In a robot's wrist, a short shaft on the bend axis takes the flange drive from a belt pulley to a mitre gear, turning at up to 8,500 rpm with 0.46 N m at peak. Measured outward from the wrist centre, the gear (6 mm bore) runs from 6 to 16 mm with a 2 mm cross pin at 13 mm; two bearings of 10 mm bore and 5 mm width begin at 19 and 36 mm, and a shim of 0.2 to 0.8 mm against the inner one sets the gear's mesh and takes its thrust; the pulley, 8 mm bore and 8.5 mm long with a 2 mm key, begins at 43.5 mm and is held by a cap with a 0.7 mm spigot and an M3 screw. Grease fills the gear's side, and 3,000 shafts are made a year.

The diameters step down from one collar toward both ends, so everything slides on from its own side and the shaft is turned from bar.

The collar is 12 mm across, from 16 to 18.5 mm. The gear's hub stops on one face. The other leaves 0.5 mm to the first bearing, the middle of the shim's range, and passes the gear's thrust to the inner ring. Both bearings share one 9.98 mm seat, with 0.02 mm of play for retaining compound, so no pressing force reaches such small bearings.

The gear's seat is 5.98 mm. At 0.46 N m it sees 16 × 460 / (π × 5.98³) = 11 MPa of shear. The 2 mm pin hole raises that several times, which 42CrMo4 still bears easily.

The pulley's seat is 7.5 mm long, 1 mm less than the pulley, so the cap's spigot fits in and the screw draws the pulley against the shoulder. A 6 mm keyway carries the torque.

The part in FreeCAD (millimetres):

```python
"""Cross shaft."""

import FreeCAD as App
import Part
from FreeCAD import Vector
import math

GAP = 1.5  # between two links
LEAD = 0.5  # lead-in chamfer
SLIP = 0.04
BOND = 0.02
PITCH = {3: 0.5}
SHIM = 0.5  # a shim of 0.2 to 0.8 is chosen for each mitre gear: it lies on the bearing that takes the thrust, and sets the mounting distance
GEAR_FLANGE_T = 3.5
BEND_END_Z = 11
ROLL_END_D = 6
ENDS = {8: {"length": 7.5, "key": 2, "key_l": 6, "m": 3, "screw_l": 8, "cap_t": 2}}
MITRE_BACK = 16
MITRE_PIN_Z = 13
MITRE_SEAT, MITRE_PIN_D = 9, 2
STUB_WALL = 6
CROSS_BEARINGS = (19, 36)
KNUCKLE_HALF = 29


def seat_y(half, wall):
    """The floor of a cheek, on which gear or stub sits."""
    return half + GAP + wall


def chamfered(profile):
    """The corners (r, z) of a turned profile; a third number chamfers that corner."""
    points = []
    for before, corner, after in zip(profile[-1:] + profile[:-1], profile, profile[1:] + profile[:1]):
        if len(corner) == 2:
            points.append(corner)
            continue
        for other in (before, after):
            share = corner[2] / math.dist(corner[:2], other[:2])
            points.append(tuple(corner[k] + (other[k] - corner[k]) * share for k in (0, 1)))
    return points


def revolved(profile):
    """A body of revolution about z."""
    points = [Vector(r, 0, z) for r, z in chamfered(profile)]
    face = Part.Face(Part.makePolygon(points + points[:1]))
    return face.revolve(Vector(0, 0, 0), Vector(0, 0, 1), 360)


def shaft_end(d, z):
    """The corners of a profile from the shoulder for a pulley to the shaft's end at z."""
    r = (d - SLIP / 2) / 2
    return [(r, z - ENDS[d]["length"]), (r, z, LEAD), (0, z)]


def end_key(d, z):
    """The keyway under a pulley (DIN 6885 A)."""
    width, length = ENDS[d]["key"], ENDS[d]["key_l"]
    x = d / 2 - 0.6 * width
    middle = z - ENDS[d]["length"] / 2
    r = width / 2
    low, high = middle - length / 2 + r, middle + length / 2 - r
    outline = Part.Wire([
        Part.LineSegment(Vector(x, r, low), Vector(x, r, high)).toShape(),
        Part.Arc(Vector(x, r, high), Vector(x, 0, high + r), Vector(x, -r, high)).toShape(),
        Part.LineSegment(Vector(x, -r, high), Vector(x, -r, low)).toShape(),
        Part.Arc(Vector(x, -r, low), Vector(x, 0, low - r), Vector(x, r, low)).toShape(),
    ])
    return Part.Face(outline).extrude(Vector(width, 0, 0))


def end_tap(d, z):
    m = ENDS[d]["m"]
    depth = ENDS[d]["screw_l"] - ENDS[d]["cap_t"] + 1
    pilot_depth = depth + 2 * PITCH[m]
    r, core = m / 2, (m - PITCH[m]) / 2
    return revolved([(0, z - pilot_depth), (core, z - pilot_depth), (core, z - depth), (r, z - depth), (r, z + 1), (0, z + 1)])


def pin_hole(z):
    """Across a shaft, for the spring pin of a mitre gear."""
    depth = ROLL_END_D + 0.5
    return Part.makeCylinder(MITRE_PIN_D / 2, depth + 1, Vector(ROLL_END_D / 2 - depth, 0, z), Vector(1, 0, 0))


CROSS_FROM = MITRE_BACK - MITRE_SEAT
CROSS_TO = seat_y(KNUCKLE_HALF, STUB_WALL) + GEAR_FLANGE_T + BEND_END_Z
CROSS_PROFILE = [(0, CROSS_FROM), (3 - SLIP / 4, CROSS_FROM, LEAD), (3 - SLIP / 4, MITRE_BACK), (6, MITRE_BACK), (6, CROSS_BEARINGS[0] - SHIM),
                 (5 - BOND / 2, CROSS_BEARINGS[0] - SHIM), (5 - BOND / 2, CROSS_TO - ENDS[8]["length"], 0.2), *shaft_end(8, CROSS_TO)]

piece = revolved(CROSS_PROFILE)
piece = piece.cut(end_key(8, CROSS_TO))
piece = piece.cut(pin_hole(MITRE_PIN_Z))
piece = piece.cut(end_tap(8, CROSS_TO))

result = piece
Part.show(result)
```
